Under a bait boat's hopper hangs a flap that drops to release 1 kg of bait. This is the fixed half of its hinge.

Datum: the hinge's axis, y along it from the middle, z down.
- The hull's flat roof is at z = -3. Blind bosses in it take 2.2 mm screws at y ±48, straight above the axis.
- The flap's own leaf has two knuckles, from 33 to 36.8 mm on either side of the middle, which turn freely on 3 mm pins, 8 mm long. The pins must be held by this part.
- The leaf and flap lie to starboard, from 3.1 mm off the axis, and swing from level to 103 degrees down.
- Load: 3.3 N with the hopper full, and about 20 N when a hand pushes the flap shut.
- Under water in use, with sand and bait about.
- 20,000 a year.

Lake water and a hinge that must not seize call for stainless 304. The strip is blanked from 1.5 mm sheet, and its knuckles are curled from the same piece, so nothing is welded. The 1.5 mm sheet and half the 3 mm pin together fill the 3 mm between roof and axis.

Two knuckles, from 37 to 41 mm on either side, stand just outside the flap's and are curled tight on their pins. The screws at ±48 mm are 9 mm from the knuckles' middles, so each end carries its own load. The middle only keeps the two in line, and I cut it down to a spine 2.7 mm wide, which leaves the flap's leaf free to swing.

The weakest place is where this spine meets the full-width end, 8 mm from the middle of the flap's knuckle, which loads the overhanging pin. A 20 N push puts 10 N x 8 mm on 2.7 x 1.5 mm of steel there: 79 MPa in bending. Twist adds some 30 MPa in shear, and both are low for 304.

CAD program (FreeCAD, mm):

```python
"""Flap strip."""

import math
import FreeCAD as App
import Part
from FreeCAD import Vector

CLEAR_22 = 2.5
LEAF_T = 1.5
HINGE_PIN = 3
CURL = 280
LEAF_ROOT = 3.1
STRIP_L = 104
STRIP_W = 11.6
STRIP_PITCH = 96
STRIP_KNUCKLE = (37, 41)


def sin(degrees):
    return math.sin(math.radians(degrees))


def cos(degrees):
    return math.cos(math.radians(degrees))


def rounded_plate(x, width, length, radius):
    """A leaf-thick plate from x on, centred in y, with rounded corners."""
    box = Part.makeBox(width, length, LEAF_T, Vector(x, -length / 2, 0))
    corners = [e for e in box.Edges if e.BoundBox.ZLength > LEAF_T / 2]
    return box.makeFillet(radius, corners)


def sector(r0, r1, middle, span):
    """A flat piece of a ring about the origin, in the XZ plane."""
    angles = [middle - span / 2, middle, middle + span / 2]
    outer = [Vector(r1 * cos(a), 0, r1 * sin(a)) for a in angles]
    inner = [Vector(r0 * cos(a), 0, r0 * sin(a)) for a in reversed(angles)]
    return Part.Face(Part.Wire([
        Part.Arc(*outer).toShape(),
        Part.LineSegment(outer[2], inner[0]).toShape(),
        Part.Arc(*inner).toShape(),
        Part.LineSegment(inner[2], outer[0]).toShape(),
    ]))


def knuckle_spans(span):
    return [(-span[1], -span[0]), span]


def strip_plate():
    plate = rounded_plate(-STRIP_W / 2, STRIP_W, STRIP_L, 2)
    plate = plate.cut(rounded_plate(-LEAF_ROOT, STRIP_W, 2 * STRIP_KNUCKLE[1] + 3.8, 0.5))
    tabs = [Part.makeBox(4, b - a, LEAF_T, Vector(-4, a, 0)) for a, b in knuckle_spans(STRIP_KNUCKLE)]
    plate = plate.multiFuse(tabs)
    for y in (-STRIP_PITCH / 2, STRIP_PITCH / 2):
        plate = plate.cut(Part.makeCylinder(CLEAR_22 / 2, LEAF_T + 2, Vector(0, y, -1)))
    return plate.removeSplitter()


plate = strip_plate()
span = STRIP_KNUCKLE
bore = HINGE_PIN

part = plate.translated(Vector(0, 0, -bore / 2 - LEAF_T))
curl = sector(bore / 2, bore / 2 + LEAF_T, CURL / 2 - 90, CURL)
knuckles = [curl.translated(Vector(0, a, 0)).extrude(Vector(0, b - a, 0)) for a, b in knuckle_spans(span)]

result = part.multiFuse(knuckles).removeSplitter()
Part.show(result)
```
